Fingers and grit must stay out of an open worm drive under a rover's deck, and its grease should stay in. Design the cover; 2 a year.

Datum: the vertical wheel axis at the gear housing's underside; x toward the motor, y toward the worm, depths downward, in mm.
- Worm wheel: 63.6 across, 6 to 22 deep. Its hub, 36 across, goes on to 34.
- Worm: axis at y 40, 14 deep, along x, 26 across. Its 8 mm shaft leaves toward +x.
- Two bearing ears: x −26 to 36 overall, y 29 to 51, down to 25. The shaft's end stands at x −27.
- The housing's wall at y 54 has two M4 threads, at x ±15, 8 above the underside. Its other three sides are notched in to 26 from the axis.
- A bearing cover, 50 square and 2 thick, is screwed to the housing's underside. Its rounded corners reach 33.3 from the axis, its screw heads 4.2 deep.
- Eight leads, up to 4 across, come from +x, 57 deep, and rise through the hub's hollow spindle.

The cover comes off downward for greasing, with worm and shaft in place. It carries no load.

The shape follows the gears: a round tray for the wheel joined to a rectangular one for the worm. It is printed in PETG, standing on its floor, with walls of 2 mm. Grease does not harm it, and two a year need no tool.

Inside, the round part has a radius of 34 mm, 2.2 mm more than the wheel. The floor lies 28 mm deep, 1 mm below the worm. A 39 mm hole in it lets the turning hub through with 1.5 mm all round.

The shaft leaves through a slot 10 mm wide, open at the top, so the tray drops without touching the drive. A tab 44 mm wide rises behind the housing and takes both M4 screws in 4.5 mm holes.

With a closed hole in its floor the tray would not come off: the hole would hold it on the leads, and after 25 mm it would lie on them. So a slit 5 mm wide, 1 mm more than the thickest lead, runs from the hole toward +x, through the floor and up the wall to the rim. Pressed down 34 mm, below the hub, the tray can then be drawn off toward −x while the leads pass through the slit one by one. Whenever the tray is on, tape must cover the slit from outside, from the hole's edge to the rim, or grit gets in and grease out.

The rim ends 0.5 mm below the housing. Where the housing is notched, up to 11 mm of the tray stays open from above, with the wheel's teeth 6 mm below the housing's underside. A fingertip and grit can get in there, so the tray alone misses the need. The bearing cover's designer is therefore asked to widen that cover, and the drive must not run before this is done: still 2 mm thick, it must follow the tray's inner wall 0.7 mm inside it, as far as y 25, which makes it 69.6 by 58.3 mm overall. It then stays 4 mm above the wheel, and the tray still drops past it. With the slit taped, that keeps out fingers and grit coarser than 1.5 mm, the widest gap left, which runs round the hub. But the tray is not sealed, and finer grit can still get in: the gaps must be packed with stiff grease to catch it, afresh at each greasing.

The model of the tray, in CadQuery:

```python
"""Gear guard. A tray under the housing that keeps fingers and grit out of the mesh, and its grease in.

z points up from the deck's underside, which lies 30 mm above the housing's underside."""

import cadquery as cq

CLEAR = {3: 3.4, 4: 4.5, 5: 5.5, 6: 6.6, 8: 9, 10: 11}
RAIL = 20
HALF = RAIL / 2
PIVOT_Z, POST = 365, 100
HIGH_Z = PIVOT_Z + POST / 2 + HALF
FRAME_TOP = HIGH_Z + HALF
MODULE = 2
TEETH = 29
WORM_D = 22
WORM_Z = 391
WORM_Y = (TEETH * MODULE + WORM_D) / 2
YAW_SEAT = -30
CASE_BACK = 54
CASE_EARS = (-18, 28)
CASE_EAR_T = 8
WORM_SHAFT_D = 8

WORM_AXIS_Z = WORM_Z - FRAME_TOP
CASE_BOTTOM = YAW_SEAT
CASE_X = (CASE_EARS[0] - CASE_EAR_T, CASE_EARS[1] + CASE_EAR_T)
GUARD_T, GUARD_R, GUARD_FLOOR, GUARD_SCREWS = 2, 34, WORM_AXIS_Z - 14, [(x, CASE_BOTTOM + 8) for x in (-15, 15)]
GUARD_SLIT = 5  # the thickest lead is 4 across

left, right, top = CASE_X[0] - 2, CASE_X[1] + 1, CASE_BOTTOM - 0.5


def block(wall):
    """The tray's inside, grown by wall at the sides and the floor."""
    height = top - GUARD_FLOOR + wall
    return (
        cq.Workplane("XY", origin=(0, 0, GUARD_FLOOR - wall))
        .circle(GUARD_R + wall)
        .extrude(height)
        .union(
            cq.Workplane("XY", origin=(left - wall, -8 - wall, GUARD_FLOOR - wall))
            .box(right - left + 2 * wall, CASE_BACK + 8 + 2 * wall, height, centered=False)
        )
    )


part = block(GUARD_T).cut(block(0))
part = part.union(
    cq.Workplane("XY", origin=(0, CASE_BACK, top)).box(44, GUARD_T, 16, centered=(True, False, False))
)
part = part.cut(
    cq.Workplane("XY", origin=(right, WORM_Y, WORM_AXIS_Z - 5))
    .box(3 * GUARD_T, WORM_SHAFT_D + 2, 30, centered=(True, True, False))
)
part = part.cut(
    cq.Workplane("XY", origin=(0, 0, GUARD_FLOOR - 2 * GUARD_T))
    .box(right + 2 * GUARD_T, GUARD_SLIT, 40, centered=(False, True, False))
)  # lets the leads out; taped over in use
part = part.cut(cq.Workplane("XY", origin=(0, 0, GUARD_FLOOR)).circle(39 / 2).extrude(-GUARD_T))
part = part.cut(
    cq.Workplane("XZ", origin=(0, CASE_BACK, 0))
    .pushPoints(GUARD_SCREWS)
    .circle(CLEAR[4] / 2)
    .extrude(-GUARD_T)
)

result = part
```
